This bracket holds a 1.2 kg safety scanner at a robot's corner. The scan plane must be set level in roll and pitch, and stay so over sills (5 g).

Datum: the scanner's axis in the scan plane; x points to its back, z up.

- Scanner back at x = 54, with M5 threads at y = 4 and 36, z = 30 and 66. Leads leave it at z = 94, y = 22 and 40, through glands 14 mm thick.
- Chassis plate: top at z = -29, edge at x = 48.
- A frame post's corner comes to x = 74, y = -16. From x = 77, y = -19 a wall runs off at 45° toward +x and +y.
- Levelling is by three hollow M12 x 1 screws that stand on the plate, each clamped by an M5 screw through its bore. A nut on top of the foot, 18 mm across flats and 6 mm high, locks each one and takes up the play in its thread.

An angle does the job: an upright against the scanner's back and a foot over the plate. I cut it from 4 mm S235, make one bend and tap the foot. The sheet gives each M12 x 1 thread four turns.

The foot floats 5 mm above the plate. Its screws form a triangle of 44 x 26 mm: the pair sets roll, the third sets pitch. A tenth of a turn on the 44 mm base is 0.13°.

The foot lies off to +y because the post blocks the other side, and its slanted edge runs parallel to the wall, about 2 mm away.

The upright is 54 mm wide and stops at z = 78, below the leads. At 5 g the scanner pulls with 59 N, 77 mm from the pair of screws. That bends the foot hardest across their two holes: 4.5 N m on 123 mm³, or 37 MPa.

The model, in CadQuery:

```python
"""Scanner bracket. In the scanner's frame. Its foot stands clear of the chassis plate on three levelling screws."""

import cadquery as cq

CLEAR = {3: 3.4, 4: 4.5, 5: 5.5, 6: 6.6, 6.35: 6.5, 8: 9, 10: 10.5, 16: 16.3, 22: 22.3}  # 22.3 is the hole of IEC 60947-5-1
PLATE_Z = 157
PLATE_T = 6
PLATE_TOP = PLATE_Z + PLATE_T
SCAN_Z = 192
SCANNER_BACK = 54
SCANNER_SHEET, SCANNER_HOLES = 4, [(y, z) for y in (4, 36) for z in (30, 66)]
SCANNER_JACKS = [(77, 4), (77, 48), (103, 26)]  # the pair sets the roll and the third the pitch
SCANNER_FOOT = [(64, -9), (84, -9), (116, 23), (116, 32), (87, 61), (64, 61)]
JACK_D = 12
JACK_LIFT = 5

JACK_FACE = cq.Workplane("XY", origin=(0, 0, PLATE_TOP + JACK_LIFT + SCANNER_SHEET - SCAN_Z))

foot = JACK_FACE.plane.origin.z - SCANNER_SHEET
inner = SCANNER_SHEET
outer = inner + SCANNER_SHEET

foot_plate = JACK_FACE.polyline(SCANNER_FOOT).close().extrude(-SCANNER_SHEET).edges("|Z").fillet(2)

bracket = (
    cq.Workplane("XZ", origin=(0, -6, 0))
    .moveTo(SCANNER_BACK, 78)
    .lineTo(SCANNER_BACK, foot + outer)
    .tangentArcPoint((outer, -outer))
    .lineTo(SCANNER_JACKS[0][0], foot)
    .lineTo(SCANNER_JACKS[0][0], foot + SCANNER_SHEET)
    .lineTo(SCANNER_BACK + outer, foot + SCANNER_SHEET)
    .tangentArcPoint((-inner, inner))
    .lineTo(SCANNER_BACK + SCANNER_SHEET, 78)
    .close()
    .extrude(-54)
    .union(foot_plate)
    .copyWorkplane(cq.Workplane("YZ", origin=(SCANNER_BACK + SCANNER_SHEET, 0, 0)))
    .pushPoints(SCANNER_HOLES)
    .hole(CLEAR[5], SCANNER_SHEET)
    .copyWorkplane(JACK_FACE)
    .pushPoints(SCANNER_JACKS)
    .hole(JACK_D, SCANNER_SHEET)
)

result = bracket
```
